- Positive pole of an alternator's rectifier: cools three diodes and carries their 83 A to the output stud. 30,000 a year.
- Datum: the shaft's axis and the face of an insulating terminal ring in front. Angles are seen from the rear.
- Diodes: knurled cans, 12.78 mm across and 4.2 mm high, at 38.9 mm radius, 102.6, 222.6 and 342.6°; about 27 W each.
- Stud: M6 with a 6.4 mm square neck, at 39 mm, 150°.
- Supports: insulating spigots, 8.8 mm across, enter 4.8 mm from both faces at 39 mm, 30 and 270°.
- A lead's M3 ring lug at 44.4 mm, 60°.
- Screws with 5.6 mm heads, 11 mm behind the datum at 28.2 mm radius, 90, 210 and 330°, need a driver's way from the front; their 7 mm washers go in the same way.
- Other live leads stand at 49.6 mm radius, 94 to 105, 214 to 225 and 334 to 345°; keep 1.5 mm of air.
- Dusty cooling air enters from behind through ring slots at 33.6, 39 and 44.4 mm.

Three diodes give off about 80 W in a narrow ring of moving air, and the same metal must carry 83 A. A380 conducts both, and die casting forms the thin ribs in one shot.

- **Four ribs, about 2 mm thick,** lie between 3.2 mm slots at 33.6, 39 and 44.4 mm radius. These line up with the inlet slots, so air goes straight through. The ribs' section is about 77 mm², and beside a diode's seat about 53 mm² is left; even if all 83 A took one side of the ring, that is 1.6 A/mm² at the seat.
- **Thickness 10 mm** takes both 4.8 mm spigots and ends short of the screw heads behind.
- **The die parts at mid-thickness.** With 2.5° of draft each way, a rib loses only 0.2 mm a side.
- **Solid lands** surround the diodes. Their seats are reamed to 12.7 mm, a 0.08 mm press fit that passes heat and current.
- **A square hole** keeps the stud from turning.
- **Three notches, 7.6 mm wide,** in the inner edge let the washers and the driver past.
- **The outside radius of 48.1 mm** keeps the 1.5 mm of air. The flat for trimming the gate, at 90°, stands out to 48.4 mm, but ends beside the leads and keeps 1.6 mm.

CAD program (CadQuery, mm):

```python
"""Heat sink. The positive pole: it joins the diodes' cathodes to the output stud."""

import math
import cadquery as cq

BOLT_ANGLES = (90, 210, 330)
STOCK = 0.5
VENT_R = 39
VENT_PITCH = 5.4
VENT_WEB = 3
VENT_RADII = [VENT_R + k * VENT_PITCH for k in range(-3, 3)]
LEAD_IN = 0.5
PHASE_ANGLES, STUD_ANGLE, SUPPORT_ANGLES, FEED_ANGLE = BOLT_ANGLES, 150, (30, 270), 60
THYRISTOR_R = VENT_RADII[1]
SINK_T = 10
SINK_R = VENT_R
SINK_WIDTH = 18.2
SINK_SLOT = 3.2
SINK_DRAFT = 2.5
SINK_GATE = 7
FEED_R = SINK_R + VENT_PITCH
DIODE_LAND_R, STUD_LAND_R, SUPPORT_LAND_R, FEED_LAND = 9, 8.2, 7.5, 6  # the metal that the slots leave round each hole
DIODE_SEAT = 12.7
STRAP_Y = 8.5
DIODE_X = 38
DRIVER_WAY = 7.6
STUD_SQUARE = 6.4
SUPPORT_HOLE = 9
BOARD_SCREW = (3, 8, 5.6, 2.4, 1.3)
FEED_SCREW = BOARD_SCREW

PARTING = SINK_T / 2
LEAN = (SINK_T - PARTING) * math.tan(math.radians(SINK_DRAFT))  # how far a drafted wall moves from the parting to the face


def polar(radius, angle):
    return radius * math.cos(math.radians(angle)), radius * math.sin(math.radians(angle))


def turned(inner, outer, start=0, arc=360, at=(0, 0), lean=LEAN):
    """A sector from the parting to the upper face, whose round walls move apart by lean on the way."""
    profile = [(inner, PARTING), (outer, PARTING), (outer + lean, SINK_T), (inner - lean if inner else 0, SINK_T)]
    return (
        cq.Workplane("XZ")
        .polyline(profile)
        .close()
        .revolve(arc, (0, 0, 0), (0, 1, 0))
        .rotate((0, 0, 0), (0, 0, 1), start)
        .translate((*at, 0))
    )


def curved_slot(radius, middle, arc, width):
    """A round-ended slot about the shaft's axis."""
    start, end = middle - arc / 2, middle + arc / 2
    return (
        turned(radius - width / 2, radius + width / 2, start, arc)
        .union(turned(0, width / 2, start + 180, 180, polar(radius, start)))
        .union(turned(0, width / 2, end, 180, polar(radius, end)))
    )


def slot_ring(radius, width, bridges):
    """Air slots along a circle. Bridges lists the angle and the width of metal between them; stud and supports each have a land or a web."""
    lands = [(STUD_ANGLE, STUD_LAND_R), *[(angle, SUPPORT_LAND_R) for angle in SUPPORT_ANGLES]]
    chords = [(angle, 2 * math.sqrt(max(r ** 2 - (radius - SINK_R) ** 2, (VENT_WEB / 2) ** 2))) for angle, r in lands]
    stops = sorted((angle, math.degrees((metal + width) / 2 / radius)) for angle, metal in bridges + chords)
    spans = [(a + past, a + (b - a) % 360 - short) for (a, past), (b, short) in zip(stops, stops[1:] + stops[:1])]
    return [curved_slot(radius, (start + end) / 2, end - start, width) for start, end in spans]


def on_straps(x):
    """A place for each phase: x along its radius and STRAP_Y to the side. At DIODE_X it is the diode's."""
    return [polar(math.hypot(x, STRAP_Y), a + math.degrees(math.atan2(STRAP_Y, x))) for a in PHASE_ANGLES]


def bore_third():
    """A third of the bore, with the way for one driver on +x and a round of 1 on each corner between them."""
    bore, way, corner = SINK_R - SINK_WIDTH / 2, DRIVER_WAY / 2, 1
    # the centre of the corner's round
    x = (THYRISTOR_R ** 2 + (bore + corner) ** 2 - (way + corner) ** 2) / (2 * THYRISTOR_R)
    y = math.sqrt((bore + corner) ** 2 - x ** 2)
    from_shaft = math.degrees(math.atan2(y, x))
    from_way = math.degrees(math.atan2(y, x - THYRISTOR_R))
    return (
        cq.Workplane("XY", origin=(0, 0, PARTING))
        .polyline([(0, 0), (x, -y), (THYRISTOR_R, 0), (x, y)])
        .close()
        .extrude(SINK_T - PARTING)
        .cut(turned(0, corner, at=(x, y), lean=-LEAN))
        .cut(turned(0, corner, at=(x, -y), lean=-LEAN))
        .union(turned(0, way, -from_way, 2 * from_way, (THYRISTOR_R, 0)))
        .union(turned(0, bore, from_shaft, 360 / len(PHASE_ANGLES) - 2 * from_shaft))
    )


def stud_hole():
    """A square hole with rounded corners."""
    half, corner = (STUD_SQUARE + 0.1) / 2, 0.8
    flat = half - corner
    bar = (
        cq.Workplane("XZ")
        .polyline([(-half, PARTING), (half, PARTING), (half + LEAN, SINK_T), (-half - LEAN, SINK_T)])
        .close()
        .extrude(flat, both=True)
    )
    hole = bar.union(bar.rotate((0, 0, 0), (0, 0, 1), 90))
    for start, at in ((0, (flat, flat)), (90, (-flat, flat)), (180, (-flat, -flat)), (270, (flat, -flat))):
        hole = hole.union(turned(0, corner, start, 90, at))
    return hole.translate((SINK_R, 0, 0)).rotate((0, 0, 0), (0, 0, 1), STUD_ANGLE)


def sink_casting():
    """A ring of four ribs between air slots, with draft both ways from its middle; the diodes' seats are cored, and the mounting holes are cast to size."""
    reach = SINK_R + SINK_WIDTH / 2 + 0.3
    gate = (  # a flat on which the gate is trimmed
        cq.Workplane("XY", origin=(0, 0, PARTING))
        .center(0, reach / 2)
        .rect(SINK_GATE, reach)
        .extrude(SINK_T - PARTING, taper=SINK_DRAFT)
    )
    half = turned(0, SINK_R + SINK_WIDTH / 2, start=90, lean=-LEAN).union(gate)

    third = bore_third()
    for a in PHASE_ANGLES:
        half = half.cut(third.rotate((0, 0, 0), (0, 0, 1), a))

    aside = math.degrees(math.atan2(STRAP_Y, DIODE_X))
    for radius, middle, land, more in ((SINK_R - VENT_PITCH, aside - 2, 2 * DIODE_LAND_R + 2, []), (SINK_R, aside, 2 * DIODE_LAND_R, []),
                                       (FEED_R, aside, 2 * math.sqrt(DIODE_LAND_R ** 2 - VENT_PITCH ** 2), [(FEED_ANGLE, FEED_LAND)])):
        for slot in slot_ring(radius, SINK_SLOT, [(a + middle, land) for a in PHASE_ANGLES] + more):
            half = half.cut(slot)

    for places, d in ((on_straps(DIODE_X), DIODE_SEAT - 2 * STOCK), ([polar(SINK_R, a) for a in SUPPORT_ANGLES], SUPPORT_HOLE)):
        for place in places:
            half = half.cut(turned(0, d / 2, at=place))
    half = half.cut(stud_hole())

    return half.mirror("XY", (0, 0, PARTING), union=True)


result = (
    sink_casting()
    .copyWorkplane(cq.Workplane("XY", origin=(0, 0, SINK_T)))
    .pushPoints(on_straps(DIODE_X))
    .cskHole(DIODE_SEAT, DIODE_SEAT + 2 * LEAD_IN, 90)
    .pushPoints([polar(FEED_R, FEED_ANGLE)])
    .hole(FEED_SCREW[0])  # M3
)
```
